A robot's shoulder is screwed down through a hatch in its flat roof, which must then be closed against coolant. The plate does this and carries a hood over the part where the first axis's motor is lifted out. With that axis as datum and y to the rear, the hatch reaches x = ±46.5 and y = −48 to 87, narrowing at both ends. The motor on its mount is 90 mm wide and needs y = 11 to 81 on its way out. The hood's four M4 screws stand near (±50.6, 30) and (±42.5, 81). Side walls stand at x = ±60.5, and two rubber stops reach back to y = −64.5. A foam gasket, 1 mm thick when fitted, lies under the plate. There are 3,000 robots a year, with one plate each.

One flat piece can both close the front of the hatch and frame the motor's way out. The plate is 118 mm wide, 1.5 mm clear of the side walls, and runs from y = −60 to 96.5, so it rests on the roof all round the hatch and misses the rubber stops by 4.5 mm.

Its window starts at y = 9 and is 93 mm wide, which gives the motor's mount 1.5 mm on each side. Five screws of its own hold the front part; the hood's four screws pass through the plate and clamp the rear. All nine holes are 4.5 mm.

Laser cutting makes this outline without a tool. The sheet is 5052 aluminium, 3 mm thick, and anodised: it stays wet with coolant, and a scratch won't rust.

The part in CadQuery (millimetres):

```python
"""Roof plate."""

import math
import cadquery as cq


def slopes(points):
    """The tangents of a closed cubic spline at its points."""
    count, fade = len(points), math.sqrt(3) - 2
    return [cq.Vector(*(sum(-3 * fade ** j * (points[(k + j) % count][i] - points[k - j][i]) for j in range(1, 8)) for i in range(len(points[0])))) for k in range(count)]


def inset(outline, by):
    """An anticlockwise outline, moved inward."""
    return [(u - by * way.y / way.Length, v + by * way.x / way.Length) for (u, v), way in zip(outline, slopes(outline))]


def both_sides(half):
    return [*half, *((-u, v) for u, v in half[::-1])]


SCREW_INSET = 7.5

HOOD_SIDE = [(24, 0), (44, 1), (55, 9), (58, 26), (58, 47), (56, 70), (46, 88), (25, 95)]
HOOD_RIM = [(0, 0), *HOOD_SIDE, (0, 96), *((-x, y) for x, y in HOOD_SIDE[::-1])]
HOOD_SCREWS = [4.2, 6.9, 11.1, 13.8]  # places along the rim, counted in the rim's points


def screws_of(rim, screws):
    line = inset(rim, SCREW_INSET)
    ways, spots = slopes(line), []
    for at in screws:
        a, b, t = int(at), (int(at) + 1) % len(line), at % 1
        p = (
            cq.Vector(*line[a]) * ((1 + 2 * t) * (1 - t) ** 2)
            + ways[a] * (t * (1 - t) ** 2)
            + cq.Vector(*line[b]) * (t * t * (3 - 2 * t))
            + ways[b] * (t * t * (t - 1))
        )
        spots.append((round(p.x, 1), round(p.y, 1)))
    return spots


HATCH = [(40, -48), (46.5, -28), (46.5, 67), (31, 83), (14, 87)]
ROOF, ROOF_WINDOW, ROOF_THICK = [(59, -60), (59, 70), (48, 88), (26, 96.5)], [(46.5, 9), *HATCH[2:]], 3
ROOF_SCREWS = [(0, -54), *both_sides([(49, -51), (52.5, -8)])]
CLEAR = {3: 3.4, 4: 4.5, 5: 5.5, 6: 6.6, 10: 11}


def rounded_plate(corners, radius):
    return cq.Workplane("XY").polyline(corners).close().extrude(ROOF_THICK).edges("|Z").fillet(radius)


plate = (
    rounded_plate(both_sides(ROOF), 6)
    .cut(rounded_plate(both_sides(ROOF_WINDOW), 5))
    .faces(">Z")
    .workplane(origin=(0, 0, 0))
    .pushPoints([*ROOF_SCREWS, *screws_of(HOOD_RIM, HOOD_SCREWS)])
    .hole(CLEAR[4])
)

result = plate
```
